- Stops tools from being kicked off one rear corner of a raised service platform.
- Datum: the corner where the outer planes of the side and rear railing posts meet. The part lies against the outside of the posts and is welded to them.
- Posts are 40 mm wide: one 550 mm along the side, one 210 mm along the rear, measured to their middles. The ladder opening starts 350 mm along the rear.
- The posts' feet are 12 mm high and stick out 17.5 mm past those planes. The deck ends 30 mm out at the side and 20 mm at the rear.
- Its top must be at least 100 mm above the deck, with a gap of no more than 12 mm below.
- Load: a 300 N kick anywhere.
- Left and right corners are both needed, 24 pieces a year in all.

One piece of 100 x 6 mm flat bar, bent once, closes the corner without a joint. The bend has a 30 mm radius at mid-thickness, an easy one for S235 bent across its thin side.

The posts' feet stick out under the board, so it stands level with their tops. That leaves the 12 mm gap allowed, and puts the upper edge 112 mm above the deck.

The side leg ends flush with the far edge of its post. The rear leg runs on to the ladder opening, 120 mm past its post. A 300 N kick at that free end gives 36 N m on 600 mm3, or 60 MPa, which 6 mm carries well. There are no holes and no top or bottom, so the same piece turned over fits the opposite corner.

The part in CadQuery (millimetres):

```python
"""Toe board.

The datum corner is at x = 600, y = 800; x runs out to the side, y to the rear, and z = 0 is at half the board's height.
"""

import cadquery as cq

RAIL_HALF_W, RAIL_Y, RAIL_GAP = 600, (-400, 800), 500  # outer planes of the posts, and width of the ladder opening
POST_W = 40
SIDE_POST_Y = 250
TOE_BOARD, TOE_BEND = (6, 100), 30  # thickness and height; radius at mid-thickness
TOE_U, TOE_Y = RAIL_HALF_W + TOE_BOARD[0] / 2, RAIL_Y[1] + TOE_BOARD[0] / 2
TOE_START = (TOE_U, SIDE_POST_Y - POST_W / 2)

path = (
    cq.Workplane("XY")
    .moveTo(*TOE_START)
    .lineTo(TOE_U, TOE_Y - TOE_BEND)
    .tangentArcPoint((TOE_U - TOE_BEND, TOE_Y), relative=False)
    .lineTo(RAIL_GAP / 2, TOE_Y)
)
board = cq.Workplane("XZ", origin=(*TOE_START, 0)).rect(*TOE_BOARD).sweep(path)

result = board
```
